- Keeps a toothed plastic drum from turning backward in a pool cleaner's clutch.
- Drum: acetal, 48 teeth, root radius 22.3 mm, tip radius 23.8 mm, 8 mm wide.
- Contact point: 35 degrees from straight below the drum's axis, on the mounting's side.
- Mounting: a flat seat 18.5 mm below the axis, with its 2.9 mm screw 61.2 mm from the axis horizontally. Cheeks stand 7.3 mm apart, and the seat supports the piece up to 8.2 mm from the screw toward the drum.
- Reverse torque to hold: below 0.04 N m.
- Forward, the drum passes two teeth a cycle, 600 cycles a minute, with little drag allowed.
- Chlorinated, sandy water; no wear edge on the teeth.
- Yearly need: 40,000.

1200 clicks a minute call for a spring with low stress, and chlorine calls for 316 stainless. A flat leaf is the simplest form: one stamping, with the screw hole and outline struck together and the nose curled afterward.

The leaf is 0.3 mm thick, 7 mm wide to fit the cheeks, and 48 mm from screw to nose, of which 40 mm are free. Passing a tooth lifts it about 1.7 mm. That takes 3EI x 1.7 / 40³, or about 0.25 N, and the root sees 0.25 x 40 / 0.105 mm³, or about 95 MPa.

In reverse the teeth push mainly along the leaf, which passes about 19 mm below the drum's axis, with 0.04 / 0.019 = 2.1 N at most. The nose is rolled to a radius of 0.6 mm with the burr inside, so that no sheared edge scrapes the acetal.

CAD program (CadQuery, mm):

```python
"""Stop tab. A leaf whose nose is curled, so that no sheared edge runs on the teeth.
The origin is the screw's centre on the seat; Y runs toward the nose, and Z up to the height of the drum's axis."""

import cadquery as cq

CLEAR_D = 3.2
TAB_T, TAB_W, TAB_L, TAB_NOSE_R, TAB_HEM = 0.3, 7, 48, 0.6, 1.5

nose_z = TAB_T - TAB_NOSE_R
hem_z = TAB_T - 2 * TAB_NOSE_R

tab = (
    cq.Workplane("YZ")
    .moveTo(-TAB_W / 2, 0)
    .lineTo(TAB_L, 0)
    .threePointArc((TAB_L + TAB_NOSE_R - TAB_T, nose_z), (TAB_L, hem_z + TAB_T))
    .lineTo(TAB_L - TAB_HEM, hem_z + TAB_T)
    .lineTo(TAB_L - TAB_HEM, hem_z)
    .lineTo(TAB_L, hem_z)
    .threePointArc((TAB_L + TAB_NOSE_R, nose_z), (TAB_L, TAB_T))
    .lineTo(-TAB_W / 2, TAB_T)
    .close()
    .extrude(TAB_W / 2, both=True)
    .cut(cq.Workplane("XY").circle(CLEAR_D / 2).extrude(TAB_T, both=True))
)

result = tab
```
